- Two of these carry a robot arm inside the welded steel body of a small field vehicle; 80 a year.
- Each spans the gap between two 3 mm steel side walls, 520 mm apart.
- Two round steel posts, 25 mm across, stand on its top face, 62 mm to either side of the middle. They lead up to the arm's base.
- The top face lies 297 mm above the ground. Flanges of the walls start at 300 and reach 23 mm inward over the ends; wiring runs up to 263.
- When the arm stops hard, each post pushes down or pulls up with about 650 N.
- The body is welded, then powder-coated and baked.

Both walls and posts are steel and the body is welded anyway, so a length of square S235 tube does the job: sawn to 520 mm, with one hole drilled. Flat faces suit the posts above and fillet welds at the ends.

The 30 x 30 x 2 section fits the 34 mm between wiring and top face. Taken as hinged at the walls, it bends with 650 × 198 = 129 N·m. At the middle, where a drilled hole leaves a section modulus of about 1740 mm³, the stress is 74 MPa, well under the 235 at which the steel yields. It gives about 0.6 mm at the middle; the welded ends make that less.

The walls' flanges, 3 mm above the tube, keep a torch from the top edge of each end. So the ends are welded down both sides and along the bottom. With a throat of 1.4 mm, the two 26 mm side welds alone carry the 650 N at about 9 MPa. Bending loads them far more: if the walls didn't give at all, each end would hold 650 × 198 × 322 / 520 = 80 N·m, and the three welds together would see about 150 MPa at the top of the sides. Fillet welds on S235 may take about 200.

That leaves only a tight seam at the top. A 4 mm hole in the underside lets the hot air out, which could otherwise blow through the last weld, and drains what seeps in when the body is washed for coating.

The model, in CadQuery:

```python
"""Cross member. The origin is the middle of the tube, 282 mm above the ground; x runs along the tube and z points up."""

import cadquery as cq

BODY_W = 526
WALL_T = 3
MEMBER = 30
TUBE_WALL = 2

INNER_W = BODY_W - 2 * WALL_T


def box_tube(wide, high, wall, length):
    inside = cq.Workplane("XY").box(length, wide - 2 * wall, high - 2 * wall)
    return (
        cq.Workplane("XY")
        .box(length, wide, high)
        .edges("|X")
        .fillet(wall)
        .cut(inside)
    )


def make_cross_member():
    vent = cq.Workplane("XY").circle(4 / 2).extrude(-MEMBER / 2)  # vent for welding
    return box_tube(MEMBER, MEMBER, TUBE_WALL, INNER_W).cut(vent)


result = make_cross_member()
```
